- Outlet of a hot-air tool that shrinks thread ends on shoes held just below it.
- Datum: the end of the heater tube, on its axis. The tube is stainless, 50 mm outside; a 1 mm grille closes that end.
- A guard, 60.4 mm inside, surrounds the tube and stops 7 mm short of its end.
- Air: 240 L/min measured cold, leaving at about 350 °C, which makes 8.5 L/s. The jet should leave at 10 m/s or more and be no wider than 35 mm.
- Not more than 40 mm beyond the tube's end, to keep the worker's view of the seam.
- Shoes and fingers of gloves brush against the rim: no cut edge facing outward.
- Must survive knocks of 20 N and daily heating and cooling; 300 a year.

Speed settles the mouth. At 10 m/s, 8.5 L/s needs 850 mm², a 33 mm hole; I take 31 mm, which gives about 11 m/s and stays within the jet width.

The shape is a shell of revolution in thin sheet, so it is spun from a round blank of 0.8 mm 304 in three stages. One set of formers is cheap at 300 a year, and 304 welds to the tube and stands the heat.

A straight sleeve of 50.2 mm bore laps 14 mm over the tube for the weld. Its 51.8 mm outside passes well inside the guard. Below, the wall narrows at about 13° to 38 mm, with a 30 mm radius at the knee that the sheet can follow without wrinkling.

At the end the sheet turns inward to the 31 mm mouth. This lip stiffens the rim against knocks and points the trimmed edge at the axis, away from shoes and gloves. The nozzle ends 35 mm beyond the tube.

The part in CadQuery (millimetres):

```python
"""Nozzle."""

import math
import cadquery as cq

TUBE_D = 50
SLIP = 0.2
NOZZLE_T = 0.8
NOZZLE_L = 48
NOZZLE_SLEEVE = 22
NOZZLE_TIP = 38
NOZZLE_MOUTH = 31
NOZZLE_LIP_R = 2
NOZZLE_KNEE = 30


def outline(*corners):
    """A sketch through corners (x, y) or (x, y, radius)."""
    points = [c[:2] for c in corners]
    sketch = cq.Sketch().polygon(points + points[:1])
    for corner in corners:
        if len(corner) == 3:
            x, y, radius = corner
            sketch = sketch.vertices(cq.selectors.NearestToPointSelector((x, y, 0))).fillet(radius).reset()
    return sketch


def turned(*corners):
    """Revolves the half section (radius, z[, fillet]) about Z."""
    return cq.Workplane("XZ").placeSketch(outline(*corners)).revolve(360, (0, 0, 0), (0, 1, 0))


def nozzle_wall(grown):
    """The inside of the nozzle from its lip up (radius, z, fillet), grown outward; the lip's inner face is z = 0."""
    tip, sleeve, knee = NOZZLE_TIP / 2, (TUBE_D + SLIP) / 2, NOZZLE_L - NOZZLE_SLEEVE
    slope = math.atan2(sleeve - tip, knee)
    return [(NOZZLE_MOUTH / 2, -grown), (tip + grown * (1 / math.cos(slope) - math.tan(slope)), -grown, NOZZLE_LIP_R + grown),
            (sleeve + grown, knee - grown * math.tan(slope / 2), NOZZLE_KNEE + grown), (sleeve + grown, NOZZLE_L)]


nozzle = turned(*nozzle_wall(NOZZLE_T), *nozzle_wall(0)[::-1])

result = nozzle
```
